The front of a 320 g indoor robot rides on a loose steel ball. This part seats the ball and hangs from the robot's deck.

Heights are from the ball's centre, on the ball's vertical axis.

- Ball: 10 mm diameter, free to roll any way, pressed up with at most 14 N.
- Above: the part is clamped against an M3 nut whose lower face is at 8.6 mm.
- The clamping screw is an M3 button head, 5.7 mm across and 1.65 mm high, with its head below.
- A retaining ring of 13.5 mm bore slides on from below. Its three barbs reach in to 6.0 mm radius and catch on a ledge at 6.8 mm; their tops slope from the bore down to the tips. Its inner step lies at -0.25 mm.
- The deck's front edge is 8 mm ahead of the axis; stay behind it.
- Dry, dusty floor. Ten a year.

The ball slides directly in the cup, so the material has to be a bearing as well as a bracket. PA12 does both at 14 N, and powder printing makes the hollow without tooling. The seat faces down in the printer, where the skin comes out smoothest.

The hollow is a 10.4 mm sphere, 0.4 mm over the ball, so dust doesn't jam it. A 6.2 mm pocket above it takes the screw's head. The roof is 1.7 mm thick, so the head hangs down to 5.25 mm and clears the top of the ball by about 0.2 mm when the ball is pressed up.

Outside, a 13 mm flange runs up to 6.8 mm and forms the ledge for the barbs. Above it the neck is 11.5 mm across, which leaves the barb tips 0.25 mm. As the ring goes on, the barbs' sloped tops ride over the lower edge and spread them. A 0.4 mm chamfer blunts that edge; it starts at 6.1 mm radius, just outside the barb tips, so it wouldn't spread them without the slopes.

The part in build123d (millimetres):

```python
"""Caster cup. The ball bears in its hollow; the stud's head lies in the pocket above the ball."""

from build123d import *

BALL_D = 10
BALL_PLAY = 0.4
CUP_D = 13
CUP_TOP = 8.6
CUP_LEAD = 0.4
CUP_ROOF = 1.7
CUP_POCKET_D = 6.2
CUP_HOLE = 3.3
RING_PLAY = 0.25  # round the flange, and under it so that the barbs snap over
FLANGE_H = 6.8
BARB = (0.5, 35)  # how far it catches, degrees of the rim


def turned(*profile):
    """A closed half section of (radius, z) points, ready to revolve about z."""
    with BuildSketch(Plane.XZ) as section:
        with BuildLine():
            Polyline(*profile, close=True)
        make_face()
    return section.sketch


flange, neck, roof = CUP_D / 2, CUP_D / 2 - BARB[0] - RING_PLAY, CUP_TOP - CUP_ROOF
with BuildPart() as cup:
    revolve(turned((CUP_HOLE / 2, CUP_TOP), (neck, CUP_TOP), (neck, FLANGE_H), (flange, FLANGE_H), (flange, CUP_LEAD), (flange - CUP_LEAD, 0),
                   (CUP_POCKET_D / 2, 0), (CUP_POCKET_D / 2, roof), (CUP_HOLE / 2, roof)), Axis.Z)
    with Locations((0, 0, -BALL_PLAY / 2)):
        Sphere((BALL_D + BALL_PLAY) / 2, mode=Mode.SUBTRACT)

result = cup.part
```
